The left leg of a toy robot swings 10 degrees each way on this part, which also drives a rod in the trunk. Sideways distances are from the robot's middle plane, the rest from the hip's axis.

- Hip: a fixed 5 mm steel shaft, free between a frame at 31.5 mm and a clip at 42.1.
- Rod: a fork that reaches from 18.6 to 25.4 mm in front of the axis and takes a pin at 24. Sideways it runs from 24.4 to 31.6 mm, 6.7 high inside, flared to 8.3 over the outer 1.2 mm. It loads the crank with up to 280 N.
- Thigh: two halves, front and back. At 34 mm out their faces lie 6 mm before and behind the axis, with 4 mm sockets 65 and 91 mm below it.
- Pelvis: a fore-and-aft rail from 25 to 27.4 mm, its top 49 mm below the axis. The part must hook behind it so the leg cannot splay. At the rail's ends, faces leaning 10 degrees and passing 6 mm from the axis must stop the swing.

60,000 a year, greased, indoors.

It turns on steel and slides in a fork under 280 N, so I choose acetal, injection moulded in one piece from the crank pin to the leg's pegs.

The pin is the tightest spot. The fork bears on it about 4 mm from the plate, so the root sees 1,120 N mm. At 6.5 mm with a 2.4 mm core that is about 42 MPa, which acetal, yielding at about 65, stands for an occasional shove only if the root is rounded. A sharp corner would at least double the stress there, to 84 MPa or more. So the root has a 1.2 mm radius, which keeps the peak to about 1.5 times, 63 MPa, just under yield, and clears the fork's flared mouth.

The eye on the shaft runs from 31.5 to 42 mm, the full room, because its length steadies the leg sideways. Its 5.1 mm bore has a lead-in at each mouth.

Below it hangs a tail 12 mm wide: a 4 mm plate with 2.6 mm flanges, a channel that resists bending and twist. Four 3.8 mm pegs, two in front and two behind, are trapped by the thigh's halves.

A 12 mm lug reaches inward over the rail. Its flanks meet the stops, and a hook drops behind the rail. A window through the plate lets the mould's steel form the hook without a side core.

CAD program (build123d, mm):

```python
"""Left hip crank. The origin is on the hip's axis, 34 mm out from the robot's middle plane; +X points outward, -Y to the front and +Z up."""

import math
from build123d import *

FRONT, BACK = -1, 1  # the two halves of a shell
LEFT = 1
DRAFT = 1.0
PIN_DRAFT = 0.7
CORE_DRAFT = 0.6
SHUT_DRAFT = 3.0
SEAM = 90
PIVOT_PLAY = 0.1
LEAD_IN = 0.6
LEG_X = 51
HIP_SHAFT_D, HIP_END, HIP_PIN_D, TAIL_HALF, TAIL_DEEP, TAIL_WALL = 5, 42, 6.5, 6, 13, 2.6
CRANK_X = -17
CRANK_THICK = 4
CRANK_PEGS = (-65, -91)
HIP_CRANK = 24
PIN_ROOT_R = 1.2  # where the crank pin meets the plate; a sharp corner would yield there
ROD_X = 24
RAIL_X = (25, 27.4)
LUG_NECK, LUG_HOOK, HOOK_HALF, HOOK_THICK = (-44, -48), -52.3, 2.8, 3.6  # on the hip crank, from the hip axis
FRAME_HALF = 31.5
LEG_PEG_D = 3.8
Z = Vector(0, 0, 1)
SPOT = {"X": lambda u, v, w: Vector(w, u, v), "Y": lambda u, v, w: Vector(u, w, v), "Z": lambda u, v, w: Vector(u, v, w)}
CUT, COMMON = Mode.SUBTRACT, Mode.INTERSECT


def sin(a):
    return math.sin(math.radians(a))


def cos(a):
    return math.cos(math.radians(a))


def tan(a):
    return math.tan(math.radians(a))


def rect(u0, u1, v0, v1, r=0):
    return (u0, v0, r), (u1, v0, r), (u1, v1, r), (u0, v1, r)


def outline(axis, points, w, grow=0.0):
    """A closed wire through corners (u, v) or (u, v, radius) at the level w, moved outward by grow."""
    corners = [Vector(p[0], p[1]) for p in points]
    hand = math.copysign(1, sum(a.cross(b).Z for a, b in zip(corners, corners[1:] + corners[:1])))
    arcs, edges = [], []
    for k, (c, p) in enumerate(zip(corners, points)):
        a, b = (c - corners[k - 1]).normalized(), (corners[(k + 1) % len(corners)] - c).normalized()
        turn = math.atan2(a.cross(b).Z, a.dot(b))
        out = (a + b).normalized().cross(Z) * hand
        c, r = c + out * (grow / math.cos(turn / 2)), p[2] if len(p) > 2 else 0
        way = math.copysign(1, turn * hand)
        r = r and max(r + way * grow, 0.1)
        run = r * math.tan(abs(turn) / 2)
        arcs.append([SPOT[axis](q.X, q.Y, w) for q in (c - a * run, c - out * (way * r * (1 / math.cos(turn / 2) - 1)), c + b * run)])
    for arc, after in zip(arcs, arcs[1:] + arcs[:1]):
        if (arc[2] - arc[0]).length > 1e-5:
            edges.append(Edge.make_three_point_arc(*arc))
        if (after[0] - arc[2]).length > 1e-5:
            edges.append(Edge.make_line(arc[2], after[0]))
    return Wire(edges)


def slab(axis, points, w0, w1, draft=DRAFT, grow=0.0):
    """An outline extruded from w0, where it has its size, to w1; it narrows by the draft (widens, if that is negative)."""
    base = outline(axis, points, w0, grow)
    if not draft:
        return Solid.extrude(Face(base), SPOT[axis](0, 0, w1 - w0))
    return Solid.make_loft([base, outline(axis, points, w1, grow - abs(w1 - w0) * tan(draft))], ruled=True)


def turned(axis, u, v, profile):
    """A profile of (diameter, level) pairs, revolved about the line through (u, v). It is closed over the axis."""
    ends = [(0, profile[0][1])] * bool(profile[0][0]) + list(profile) + [(0, profile[-1][1])] * bool(profile[-1][0])
    spots = [SPOT[axis](u + d / 2 * cos(SEAM), v + d / 2 * sin(SEAM), w) for d, w in ends]
    return Solid.revolve(Face(Wire.make_polygon(spots)), 360, Axis(SPOT[axis](u, v, 0), SPOT[axis](0, 0, 1)))


def post(axis, u, v, d, w0, w1, draft=PIN_DRAFT):
    """A round post or hole of diameter d at w0; it narrows toward w1 by the draft (widens, if that is negative)."""
    return turned(axis, u, v, [(d, w0), (d - 2 * abs(w1 - w0) * tan(draft), w1)])


def span(a, b):
    return min(a, b), max(a, b)


def limb_peg(z, d, y, side):
    """A peg with a lead-in, which stands on a face at y."""
    return turned("Y", 0, z, [(d, y - side), (d, y + side * (5 - LEAD_IN)), (d - 2 * LEAD_IN, y + side * 5)])


def pivot_bore(u, v, d, w0, waist, w1):
    """A bearing along X for a pin of that diameter. Two core pins meet at its waist, and both mouths have a lead-in."""
    way = math.copysign(1, w1 - w0)
    wide = lambda w: d + PIVOT_PLAY + 2 * abs(w - waist) * tan(CORE_DRAFT)
    near, far = w0 + way * LEAD_IN, w1 - way * LEAD_IN
    return turned(
        "X", u, v,
        [(wide(w0) + 3 * LEAD_IN, w0 - way * LEAD_IN / 2), (wide(near), near), (wide(waist), waist), (wide(far), far), (wide(w1) + 3 * LEAD_IN, w1 + way * LEAD_IN / 2)],
    )


def hook_core(hand):
    """The steel that passes through the crank's tail to form the inside of the hook. Past the tail it shuts on the cavity, and leans more."""
    edge, face, tip = rect(-HOOK_HALF, HOOK_HALF, LUG_HOOK, LUG_NECK[1]), -CRANK_THICK / 2, RAIL_X[0] - 0.6 - LEG_X - CRANK_X
    grow = 0.1 + (face - tip) * tan(SHUT_DRAFT)
    levels = ((tip, 0.1), (face, grow), (CRANK_THICK, grow + (CRANK_THICK - face) * tan(CORE_DRAFT)))
    return Solid.make_loft([outline("X", edge, hand * x, more) for x, more in levels], ruled=True)


hand = LEFT

half, middle, end, r = CRANK_THICK / 2, LEG_X + CRANK_X, CRANK_PEGS[1] - 6, HIP_PIN_D
inner, outer, hook, tip = FRAME_HALF - middle, HIP_END - middle, RAIL_X[0] - 0.6 - middle, ROD_X + 1 - middle
edge = ((TAIL_HALF, r, 5), (-HIP_CRANK - 6, r, 5), (-HIP_CRANK - 6, 1 - r, 5), (-TAIL_HALF, -16, 4), (-TAIL_HALF, end, 3), (TAIL_HALF, end, 3))
tail = rect(-TAIL_HALF, TAIL_HALF, end, 3, 3)
flanks = [(hand * x, z) for x, z in ((0, 4), (outer - 1, 4), (outer - 1, -14), (TAIL_DEEP, -28), (TAIL_DEEP, CRANK_PEGS[0]), (half + 2, end - 1), (0, end - 1))]
with BuildPart() as part:
    add(slab("X", tail, hand * half, hand * (TAIL_DEEP + 1), CORE_DRAFT))
    add(slab("Y", flanks, -10, 10, 0), mode=COMMON)
    add(slab("X", tail, 0, hand * (TAIL_DEEP + 2), -CORE_DRAFT, -TAIL_WALL), mode=CUT)
    add(slab("X", edge, -half, half, 0))
    add([post("X", 0, 0, 10, 0, hand * x, CORE_DRAFT) for x in (inner, outer)])
    add(turned("X", -HIP_CRANK, 0, [(HIP_PIN_D + 0.1, 0), (HIP_PIN_D - 0.08, hand * (tip + LEAD_IN)), (HIP_PIN_D - 2 * LEAD_IN, hand * tip)]))
    root = Vector(-hand * half, -HIP_CRANK, 0)  # the middle of the pin's root
    fillet([e for e in part.edges() if all((p - root).length < HIP_PIN_D / 2 + 0.1 for p in e.positions([0, 0.3, 1]))], PIN_ROOT_R)
    add([limb_peg(z, LEG_PEG_D, side * TAIL_HALF, side) for z in CRANK_PEGS for side in (FRONT, BACK)])
    add(slab("X", rect(-TAIL_HALF, TAIL_HALF, *span(*LUG_NECK)), -hand * half, hand * (hook - HOOK_THICK), CORE_DRAFT))
    add(slab("X", rect(-HOOK_HALF, HOOK_HALF, LUG_HOOK, LUG_NECK[1] + 1), hand * hook, hand * (hook - HOOK_THICK), DRAFT))
    add([
        hook_core(hand), pivot_bore(0, 0, HIP_SHAFT_D, hand * inner, 0, hand * outer),
        post("X", -HIP_CRANK, 0, 2.4, hand * (tip - 1), -hand * half, CORE_DRAFT),
    ], mode=CUT)

result = part.part
```
